- Screens a scanner's main circuit board and keeps a moving flat cable off it.
- Datum: front left of four M3 threads in the earthed steel floor; the others lie at x 141 and y 17. z is up from the floor, mm.
- Board: x 10.5–130.5, y −18 to 63, top at z 4.6. Its parts need 8 of height; plugs enter from the front.
- Keep clear above: a home sensor, 15 wide about x 65.5, ahead of y −3; a USB socket, 15 wide about x 70.5, behind y 46.
- The flat cable, 10 wide, drags over the front edge at x 95.5.
- Cable clips under the carriage pass at z 15.4.
- No load but the cable. 200,000 a year.

Screening needs a conductor tied to the earthed floor, not strength, so this is a stamping in 0.6 mm galvanised steel. It is a low bridge: a flat top at z 14, two sides bent down, and feet bent outward with four 3.4 mm holes.

The top's underside leaves 8.8 mm above the board, and its upper face stays 1.4 mm below the passing clips. Front and rear are open for plugs and sockets.

Two notches in the top let the tall parts through: 18 x 17 mm at the front for the home sensor, and 16 x 14.6 mm at the rear for the USB socket. A cut sheet edge would wear through the flat cable, so a 20 mm length of the front edge is bent down and gives it a round shoulder of 1.2 mm radius.

CAD program (OpenSCAD, mm):

```openscad
// Main shield. The brief's datum, the front left thread at the floor's top, lies at (-65.5, 355, 4) here.

$fn = 96;
eps = 0.01;

SHEET = 1;
FOOT_H = 3;
TRAY_Y = [3, 419.4];
FLOOR = FOOT_H + SHEET;
SHIELD_X = [-59, 69];
SHIELD_Y = [336, 415];
SHIELD_Z = 18;
SHIELD_T = 0.6;
SHIELD_SCREWS = [for (x = [SHIELD_X[0] - 6.5, SHIELD_X[1] + 6.5], y = [355, 372]) [x, y]];
USB_X = 5;
HOME_X = 0;
FLAT_X = 30;
HOME_Y = 347;

t = SHIELD_T;
length = SHIELD_Y[1] - SHIELD_Y[0];

function about(middle, size) = [middle - size / 2, middle + size / 2];

// A box between pairs of sizes.
module block(x, y, z) {
    translate([x[0], y[0], z[0]])
        cube([x[1] - x[0], y[1] - y[0], z[1] - z[0]]);
}

// Profile of a leg bent from a sheet's edge. The sheet ends at x = 0, with the face outside the bend on y = 0; height counts from that face.
module flange(height, t) {
    r = t;
    bend = r + t;
    step = 360 / $fn;
    polygon(concat(
        [[-eps, 0]],
        [for (a = [0:step:90]) [bend * sin(a), bend - bend * cos(a)]],
        [[bend, height], [r, height]],
        [for (a = [90:-step:0]) [r * sin(a), bend - r * cos(a)]],
        [[-eps, t]]
    ));
}

// Profile of the right side: a leg down to the floor and a foot outwards, with the leg's outer face on x = 0.
module side() {
    translate([-2 * t, SHIELD_Z])
        mirror([0, 1])
            flange(SHIELD_Z - FLOOR - 2 * t, t);
    translate([-t, FLOOR + 2 * t])
        rotate(-90)
            flange(11.5, t);
}

module profile() {
    translate([SHIELD_X[0] + 2 * t, SHIELD_Z - t])
        square([SHIELD_X[1] - SHIELD_X[0] - 4 * t, t]);
    translate([SHIELD_X[0], 0])
        mirror([1, 0])
            side();
    translate([SHIELD_X[1], 0])
        side();
}

difference() {
    union() {
        translate([0, SHIELD_Y[1], 0])
            rotate([90, 0, 0])
                linear_extrude(length)
                    profile();

        // a round edge under the flat cable
        translate([FLAT_X, SHIELD_Y[0], SHIELD_Z])
            rotate([90, 0, 90])
                linear_extrude(20, center = true)
                    rotate(180)
                        flange(4, t);
    }

    // the home sensor and the USB socket stand through it
    block(about(HOME_X, 18), [SHIELD_Y[0] - eps, HOME_Y + 6], [SHIELD_Z - t - eps, SHIELD_Z + eps]);
    block(about(USB_X, 16), [TRAY_Y[1] - 19, SHIELD_Y[1] + eps], [SHIELD_Z - t - eps, SHIELD_Z + eps]);

    // screws
    for (p = SHIELD_SCREWS)
        translate([p[0], p[1], FLOOR - eps])
            cylinder(d = 3.4, h = t + 2 * eps);
}
```
